Last gear in the drive of a small robot's wheel; it turns the wheel's steel axle. Two go into each robot, 120,000 a year. Measure along the axle from the gear case's floor, in mm.

- Ratio 3:1 from a nylon pinion of 12 teeth, module 0.8, profile shift +0.3, at a centre distance of 19.2. The pinion's teeth lie from 5.2 to 10.2.
- Below them, from 0.8 to 5.2, the pinion's own large wheel comes within 5.1 of this axle.
- Torque 0.25 N·m at 82 rpm, with peaks of 0.8 N·m.
- The axle is 4.4 across and knurled, with a shoulder at 0.2.
- A bush flange at each end, at 0 and 10.4, guides the gear sideways. The upper flange is 12 across.
- The cover lies at 11, and the case's wall at radius 16.
- Greased, closed case.

Acetal runs well against the nylon pinion, and at 120,000 a year moulded teeth are the obvious way.

The gear has 36 teeth of module 0.8 with a shift of −0.3, which balances the pinion's and keeps the 19.2 centres. The face is 4.4 wide. At peak torque the tooth force is 0.8 / 0.0144 = 56 N, and the root sees roughly 56 / (4.4 × 0.8 × 0.33) = 48 MPa, below acetal's yield of about 65.

The hub is 10 long, to fill the space between the flanges with 0.2 play at each end. It is only 8.8 across, so it passes the neighbouring wheel with 0.7 to spare.

The bore grips the knurl by 0.08 over a short land and opens toward both ends for the core pins. The web is cored 2.2 deep, to keep the rim even in thickness. The gate stands on a small boss at radius 9, outside the 12 mm flange, so its scar never rubs.

The part in CadQuery (millimetres):

```python
"""Axle gear. z starts at the hub's lower end, 0.2 above the gear case's floor."""

import math
import cadquery as cq

SIDES = (-1, 1)  # the two flanks of a tooth


def polar(r, degrees):
    return r * math.cos(math.radians(degrees)), r * math.sin(math.radians(degrees))


DEEP_DRAFT = 0.6
GRIP = 0.08
LAND = 2.8
MODULE, COUNT = 0.8, 36
SHIFT, BACKLASH = 0.3, 0.08  # profile shift; thinning of each tooth, in modules
GEAR_FACE = 4.4
GEAR_L = 10
AXLE_GATE_R = 9
GATE_BOSS = 3
AXLE_SEAT_D = 4.4


def teeth(plan, module, count, shift, phase=0):
    """Outline of a 20 degree involute gear; a tooth, or with phase 0.5 a gap, lies on +x."""
    pressure = math.radians(20)
    pitch_r = module * count / 2
    base = pitch_r * math.cos(pressure)
    root, tip = pitch_r - module * (1.25 - shift), pitch_r + module * (0.95 + shift)
    thick = module * (math.pi / 2 + 2 * shift * math.tan(pressure) - BACKLASH)

    def involute(r):
        return math.degrees(math.sqrt(max(r * r / base**2 - 1, 0)) - math.acos(min(base / r, 1)))

    def half(r):
        return math.degrees(thick / 2 / pitch_r) + involute(pitch_r) - involute(r)

    step = 360 / count
    radii = (base, 0.6 * base + 0.4 * tip, tip)
    plan = plan.moveTo(*polar(base, phase * step - half(base)))
    for k in range(count):
        a = (k + phase) * step
        up, down = ([polar(r, a + side * half(r)) for r in radii] for side in SIDES)
        plan = (
            plan.threePointArc(up[1], up[2])
            .lineTo(*down[2])
            .threePointArc(down[1], down[0])
            .threePointArc(polar(root, a + step / 2), polar(base, a + step - half(base)))
        )
    return plan.close()


# A toothed rim whose web is cored from one face.
rim_r, depth = MODULE * (COUNT / 2 - 1.55) - 1.6, 2.2
rim = cq.Workplane("XY", origin=(0, 0, GEAR_L - GEAR_FACE))
gear = teeth(rim, MODULE, COUNT, -SHIFT, 0.5).extrude(GEAR_FACE)
core = cq.Workplane("XY", origin=(0, 0, GEAR_L - depth)).circle(rim_r).circle(10 / 2).extrude(depth)
gear = gear.cut(core)

hub = cq.Workplane("XY").circle(8.8 / 2).extrude(GEAR_L)
gate = (
    cq.Workplane("XY", origin=(AXLE_GATE_R, 0, GEAR_L - GEAR_FACE))
    .circle(GATE_BOSS / 2)
    .extrude(GEAR_FACE)
)
gear = gear.union(hub).union(gate)

# A bore that has its size over a short land, where its two core pins meet, and opens toward its ends.
seat_r = (AXLE_SEAT_D - GRIP) / 2
low, high = (GEAR_L - LAND) / 2, (GEAR_L + LAND) / 2
mouth_r = seat_r + low * math.tan(math.radians(DEEP_DRAFT))
seat = (
    cq.Workplane("XZ")
    .polyline([(0, 0), (mouth_r, 0), (seat_r, low), (seat_r, high), (mouth_r, GEAR_L), (0, GEAR_L)])
    .close()
    .revolve(360, (0, 0, 0), (0, 1, 0))
)

result = gear.cut(seat)
```
